A 1,200 mm square concrete ballast block is lifted on forklift tines, and its overhanging sides pull on the steel inside. This part is one straight tie of the reinforcing cage.

Datum: the block's vertical centre line.
- Crosses two parallel 12.7 mm steel rods, centred 530 mm either side of the datum, and is fixed to both.
- Lies directly on or under those rods, 300 mm to one side of the datum.
- The concrete ends 597 mm from the datum; leave at least 40 mm of cover at each end.
- Tension up to 2.5 kN, jolts included.
- Cast in for life.
- 320 a year.

This tie only has to be straight, long enough to cross both rods, and weldable. I take plain S235 round bar and saw it to length; nothing else about it needs machining.

The diameter is 12.7 mm, the same stock as the rods it crosses. Its area is 127 mm², so 2.5 kN gives 20 MPa. Two equal round bars crossing square touch at a point that is easy to weld from either side.

The rods' centres are 1,060 mm apart. At 1,090 mm long the bar runs 15 mm past each centre, which puts its end almost 9 mm beyond the rod's outer side and leaves a place for the weld. Its ends then lie 545 mm from the datum, with 52 mm of concrete over them.

The model, in build123d:

```python
"""Cage bar, drawn upright along z from one end at the origin.

In the block it lies level, with its middle (z = 545) abreast of the block's vertical centre line.
"""

from build123d import *

def profile(stock):
    """The section of a stock bar or tube."""
    with BuildSketch() as section:
        if stock["type"] == "box":
            RectangleRounded(stock["w"], stock["h"], stock["r"])
            RectangleRounded(stock["w"] - 2 * stock["wall"], stock["h"] - 2 * stock["wall"], stock["r"] - stock["wall"], mode=Mode.SUBTRACT)
        elif stock["type"] == "rect":
            Rectangle(stock["w"], stock["h"])
        elif stock["type"] == "angle":
            Rectangle(stock["w"], stock["wall"], align=Align.MIN)
            Rectangle(stock["wall"], stock["h"], align=Align.MIN)
        else:
            Circle(stock["d"] / 2)
            if "wall" in stock:
                Circle(stock["d"] / 2 - stock["wall"], mode=Mode.SUBTRACT)
    return section.sketch


REBAR = {"type": "round", "d": 12.7}  # reinforcing cage
CAGE_BAR_L = 1090
stock = REBAR
length = CAGE_BAR_L
centred = False

with BuildPart() as piece:
    extrude(profile(stock), length / 2 if centred else length, both=centred)

result = piece.part
```
